A plain bearing for the bending joints of a robot hand, two to a joint.

- Shaft: hardened, ground, 1.5 mm h6. It turns back and forth through 112°, at up to 154° a second.
- Seat: a 2.80 mm hole in an aluminium wall 1.6 or 1.8 mm thick, with a recess 3.4 mm across and 0.4 mm deep on the outside.
- Nothing may stand out past the wall's outer face. In one wall a thrust shim, 2.5 mm across, runs against the inner end.
- Load: about 50 N while moving, 193 N standing still, when a finger is jammed against its stop.
- Greased at assembly; dry rooms.
- 60 a year.

193 N rules out ball bearings that fit a 1.5 mm shaft; those bear some 33 N at rest. A plain bush spreads the load over its length: 193 / (1.53 × 1.45) = 87 MPa standing, and about 23 MPa in motion. That is slow, greased work for phosphor bronze on a hardened shaft.

The bush is 1.6 mm long, as long as the thinner wall allows. It is 2.82 mm outside, for a press fit in the 2.80 mm seat. A flange of 3.3 × 0.4 mm lies in the recess, flush with the wall, and stops the bush at its depth, so that the inner end is a defined face for the shim.

It is turned and drilled from bar. The bore is then reamed to 1.53 mm, which sizes it cleanly at this diameter. Small chamfers at the inner end help it into the seat and the shaft into the bore.

The model, in build123d:

```python
"""Joint bush. Its flange's face lies on z = 0."""

from math import acos, sin, tan
from build123d import *

SHAFT_SLIP = 1.53
BUSH_D = 2.82
BUSH_LENGTH = 1.6
BUSH_FLANGE = (3.3, 0.4)
SMALL_LEAD = 0.15


def outline(points):
    """A polygon; a third number rounds that corner."""
    corners = [Vector(p[0], p[1]) for p in points]
    runs = []
    for k, (corner, p) in enumerate(zip(corners, points)):
        a, b = (corners[k - 1] - corner).normalized(), (corners[(k + 1) % len(corners)] - corner).normalized()
        if len(p) > 2:
            half = acos(a.dot(b)) / 2
            runs.append((corner + a * (p[2] / tan(half)), corner + (a + b).normalized() * (p[2] / sin(half) - p[2]), corner + b * (p[2] / tan(half))))
        else:
            runs.append((corner,))
    return closed(runs)


def closed(runs):
    """The face inside points and three-point arcs, joined by straight lines."""
    edges = []
    for run, following in zip(runs, runs[1:] + runs[:1]):
        if len(run) == 3:
            edges.append(Edge.make_three_point_arc(*run))
        if (Vector(run[-1]) - Vector(following[0])).length > 1e-5:
            edges.append(Edge.make_line(run[-1], following[0]))
    face = Face(Wire(edges))
    return face if face.normal_at().Z > 0 else -face


def turned(profile, mouths=((0, 0, 0),), way=(0, 0, 1), mode=Mode.ADD):
    """Revolves (radius, depth) points about lines that run from the mouths along way."""
    shape = Solid.revolve(outline(profile).moved(Plane.XZ.location), 360, Axis.Z)
    add([shape.moved(Plane(mouth, z_dir=way).location) for mouth in mouths], mode=mode)


(flange, height), run, r = BUSH_FLANGE, SHAFT_SLIP / 2, BUSH_D / 2
with BuildPart() as part:
    turned([(run, 0), (flange / 2, 0), (flange / 2, height), (r, height), (r, BUSH_LENGTH - SMALL_LEAD), (r - SMALL_LEAD, BUSH_LENGTH), (run + SMALL_LEAD, BUSH_LENGTH),
            (run, BUSH_LENGTH - SMALL_LEAD)])

result = part.part
```
